We need the plate that ties a welding robot's pedestal to a concrete floor, 400 a year. Take the pedestal's axis as datum.

On top stands a square steel column, 200 mm outside with an 8 mm wall, welded on all round. Four upright gussets, 10 mm thick, are welded on along the diagonals and end 249 mm from the axis. The column's upper end is closed by another welded plate, and the pedestal is painted after welding.

Below, eight M12 resin anchors stand at the corners and mid-sides of a 420 mm square. Their washers are 24 mm across.

An emergency stop tilts the pedestal with 3.5 kN m, in any direction. The plate must stay within 520 mm square. The shop floor is dusty and sometimes wet.

The plate has to spread 3.5 kN m from the column to eight anchors, and it has to weld well. I cut it by laser from 12 mm S235; all its features are flat outlines, so one cut finishes it.

Three anchors on one side pull with about 3,500 / 0.42 = 8.3 kN together. They act 110 mm outside the column's face, so even without gussets the plate sees 8,300 × 110 / (466 × 12² / 6) = 82 MPa, well under the steel's 235.

A 466 mm square leaves 23 mm from the anchors' centres to the edge, so the washers lie fully on the plate. The corners have a 20 mm radius. The anchor holes are 14 mm, which forgives some error in drilling the floor.

The column is closed on top, so a 60 mm hole in the middle vents it during welding and painting.

The model, in FreeCAD:

```python
"""Floor plate."""

import math
import FreeCAD as App
import Part
from FreeCAD import Vector

CLEARANCE = {3: 3.4, 4: 4.5, 5: 5.5, 6: 6.6, 8: 9, 10: 11, 12: 14, 16: 18}


def polar(r, angle, centre=(0, 0)):
    return centre[0] + r * math.cos(math.radians(angle)), centre[1] + r * math.sin(math.radians(angle))


def circle_of(d, count, start=0, centre=(0, 0)):
    return [polar(d / 2, start + k * 360 / count, centre) for k in range(count)]


def corners(w, h, centre=(0, 0)):
    return [(centre[0] + a * w / 2, centre[1] + b * h / 2) for a, b in ((1, 1), (-1, 1), (-1, -1), (1, -1))]


FLOOR_W = 466
FLOOR_T = 12
FLOOR_R = 20
ANCHOR_SQUARE = 420
VENT_D = 60
ANCHORS = corners(ANCHOR_SQUARE, ANCHOR_SQUARE) + circle_of(ANCHOR_SQUARE, 4)

plate = Part.makeBox(FLOOR_W, FLOOR_W, FLOOR_T, Vector(-FLOOR_W / 2, -FLOOR_W / 2, 0))
plate = plate.makeFillet(FLOOR_R, [e for e in plate.Edges if e.BoundBox.ZLength > FLOOR_T / 2])

holes = [Part.makeCylinder(VENT_D / 2, FLOOR_T + 2, Vector(0, 0, -1))]  # vents the column
for x, y in ANCHORS:
    holes.append(Part.makeCylinder(CLEARANCE[12] / 2, FLOOR_T + 2, Vector(x, y, -1)))
plate = plate.cut(holes)

result = plate
Part.show(result)
```
